- Job: the rabbit itself, with two ears and two forelegs, carrying all other pieces of a toddler's wooden pull toy.
- Datum: front axle's centre; heights are from the floor.
- Front axle: 5.95 mm, 13.5 mm up. Rear axle: 7.95 mm, 140 mm behind, 21 mm up. Both turn in the body and must stay free after 3% wood movement.
- Wheels: 27 mm (front) and 42 mm (rear) across, inner faces 14.5 mm each side of centre.
- Cord peg: points forward, 37.5 mm up. Its 7.5 mm collar seats 12.5 mm behind the datum; behind it is a 5.95 × 12 mm shank to be glued, ahead a 7.5 mm head.
- A 2 mm cord is stowed in four turns round the neck.
- Loads: 70 N on an ear tip, sideways or up; 200 N down on head or rump.
- Limits: 240 mm long, 115 mm high, 290 g with wheels, axles, peg and cord; a 3 mm rug edge passes under.
- 2,000 a year, no dedicated tooling.

The wheels leave 29 mm between them. A 27 mm maple board gives each a 1 mm running gap, and routing it needs only simple fixtures. The grain runs nose to tail, along the ears and the forward-reaching legs.

The axle holes are 6.8 and 8.8 mm. Their 0.85 mm of play is over three times what 3% swelling takes from the larger axle.

An 8.5 mm slot parts the forelegs, and its round top clears the peg's collar by 0.5 mm a side. The peg's hole is 6 mm across and 15 mm deep, which leaves 3 mm beyond the shank for spare glue.

A 7 mm slot leaves two ears 10 mm thick. A web between them, topped at 89 mm, ties them together against a sideways pull; only their last 15 mm are parted over the full height. A cove 2.5 mm deep on each side of the neck holds the cord. The paws stay more than 4 mm off the floor.

The part in CadQuery (millimetres):

```python
"""Body."""

import cadquery as cq
from math import atan2, cos, dist, radians, sin, sqrt, tan

LENGTH, HEIGHT, THICK = 216, 102, 27
EDGE_R = 1  # round flanks and cheeks; the edges of slots and coves are eased by hand, drawn sharp
NOSE_Y, CHEST_Y, PAW_Y = -13.5, 12, -10.5  # from the front axle
TAIL_Y = NOSE_Y + LENGTH
OUTLINE = [  # corners of the side outline, clockwise: y, z, radius
    (-15.5, 63.5, 2),  # nose
    (-7, 73, 40),  # bridge of the nose
    (13.5, 93, 30),  # crown
    (38, 90.5, 16),  # root of the ears
    (64, 103.5, 60),  # top of the ears
    (102, 99.5, 5),  # tips of the ears
    (82, 81.5, 40),  # underside of the ears
    (58, 80.5, 6),  # nape
    (60, 67, 6),  # withers
    (85, 69, 70),  # hollow of the back
    (150, 94, 65),  # rump
    (183, 53, 6),  # root of the tail
    (TAIL_Y, 60, 10.5),  # top of the tail
    (TAIL_Y, 31, 10.5),  # underside of the tail
    (182, 36, 6),  # under the tail
    (173, 8, 28),  # heel
    (100, 8, 8),  # hind toes
    (94, 25, 10),  # groin
    (68, 20, 60),  # belly
    (42, 23, 14),  # armpit
    (27, 6.5, 20),  # elbow
    (PAW_Y, 4.5, 8),  # sole of the forepaws
    (PAW_Y, 22, 13),  # top of the forepaws
    (CHEST_Y, 31.5, 10),  # root of the forelegs
    (CHEST_Y, 48, 17),  # chest
    (32, 68.5, 5.5),  # throat
    (-1, 59.5, 20),  # chin
]
NOSE_R, CHEEK_R = 4, 50  # the muzzle, seen from above
CHEEK_Y = NOSE_Y + NOSE_R + sqrt((CHEEK_R - NOSE_R) ** 2 - (CHEEK_R - THICK / 2) ** 2)  # cheeks run out here
CHEEK_Z = 59  # just under the chin
THROAT, NAPE = (0, 57), (65, 74.5)  # centre line of the cove that narrows the neck
COVE_R, COVE_DEPTH = 5, 2.5  # takes four turns of the cord
EAR_SLOT = 7
EAR_SLOT_Y, EAR_SLOT_Z, EAR_SLOT_R = (35, 103), 77, 3  # its ends, its lowest level and its inside corners
WEB_Y, WEB_Z, WEB_R = 80, 89, 8  # back, top and corner of the web in it, which keeps the ears from splitting
LEG_SLOT = 8.5  # its top is round, about the peg
SEAT_Y = CHEST_Y + 0.5  # floor of the leg slot, on which the peg seats
WHEELBASE = 140
FRONT_D = 27
REAR_D = 42
FRONT_BORE, REAR_BORE = 6, 8  # through the wheels' centres, for dowel of these sizes
BEARING_OVERSIZE = 0.8
FRONT_BEARING, REAR_BEARING = FRONT_BORE + BEARING_OVERSIZE, REAR_BORE + BEARING_OVERSIZE
FRONT_HUB, REAR_HUB = (0, FRONT_D / 2), (WHEELBASE, REAR_D / 2)  # y, z
PEG_Z = 37.5
PEG_HOLE_D = 6
PEG_HOLE_L = 15


def side_outline():
    """The rabbit seen from the side."""
    side = cq.Workplane("YZ", origin=(-THICK / 2, 0, 0))
    corners = [cq.Vector(y, z) for y, z, _ in OUTLINE]
    for i, (corner, (_, _, radius)) in enumerate(zip(corners, OUTLINE)):
        back = (corners[i - 1] - corner).normalized()
        ahead = (corners[(i + 1) % len(corners)] - corner).normalized()
        half = back.getAngle(ahead) / 2
        start = corner + back * (radius / tan(half))
        middle = corner + (back + ahead).normalized() * (radius / sin(half) - radius)
        end = corner + ahead * (radius / tan(half))
        side = side.lineTo(start.x, start.y) if i else side.moveTo(start.x, start.y)
        side = side.threePointArc(middle, end)
    return side.close()


def cheeks():
    """The room about the muzzle: two cheeks run from the flanks to a round nose."""
    sweep = atan2(CHEEK_Y - NOSE_Y - NOSE_R, CHEEK_R - THICK / 2)
    (mid_x, mid_y), (end_x, end_y) = [
        (THICK / 2 - CHEEK_R + CHEEK_R * cos(a), CHEEK_Y - CHEEK_R * sin(a)) for a in (sweep / 2, sweep)
    ]
    return (
        cq.Workplane("XY", origin=(0, 0, CHEEK_Z))
        .moveTo(THICK / 2, CHEEK_Y)
        .threePointArc((mid_x, mid_y), (end_x, end_y))
        .threePointArc((0, NOSE_Y), (-end_x, end_y))
        .threePointArc((-mid_x, mid_y), (-THICK / 2, CHEEK_Y))
        .lineTo(-THICK, CHEEK_Y)
        .lineTo(-THICK, -CHEEK_Y)
        .lineTo(THICK, -CHEEK_Y)
        .lineTo(THICK, CHEEK_Y)
        .close()
        .extrude(HEIGHT)
    )


def ear_slot():
    """The room between the ears, over the web and behind it."""
    (front, back), top = EAR_SLOT_Y, HEIGHT + EAR_SLOT
    return (
        cq.Workplane("YZ", origin=(-EAR_SLOT / 2, 0, 0))
        .moveTo(front, WEB_Z)
        .lineTo(WEB_Y - WEB_R, WEB_Z)
        .tangentArcPoint((WEB_Y, WEB_Z - WEB_R), relative=False)
        .lineTo(WEB_Y, EAR_SLOT_Z)
        .lineTo(back, EAR_SLOT_Z)
        .lineTo(back, top)
        .lineTo(front, top)
        .close()
        .extrude(EAR_SLOT)
        .edges()
        .fillet(EAR_SLOT_R)
    )


body = side_outline().extrude(THICK).cut(cheeks())
body = body.faces("|X").edges("%CIRCLE").fillet(EDGE_R)  # runs on over brows and chin

neck = (
    cq.Workplane(cq.Plane((0, *THROAT), (1, 0, 0), (0, NAPE[0] - THROAT[0], NAPE[1] - THROAT[1])))
    .rarray(THICK + 2 * (COVE_R - COVE_DEPTH), 1, 2, 1)
    .circle(COVE_R)
    .extrude(dist(THROAT, NAPE))
)
body = body.cut(neck).cut(ear_slot())

seat = cq.Workplane("XZ", origin=(0, SEAT_Y, 0))
leg_slot = (  # between the forelegs
    seat.center(0, PEG_Z / 2).slot2D(PEG_Z + LEG_SLOT, LEG_SLOT, 90).extrude(SEAT_Y - NOSE_Y)
)
peg_hole = seat.center(0, PEG_Z).circle(PEG_HOLE_D / 2).extrude(-PEG_HOLE_L)  # for the peg
body = body.cut(leg_slot).cut(peg_hole)

for hub, bearing in (FRONT_HUB, FRONT_BEARING), (REAR_HUB, REAR_BEARING):
    body = body.cut(cq.Workplane("YZ").center(*hub).circle(bearing / 2).extrude(THICK, both=True))

result = body
```
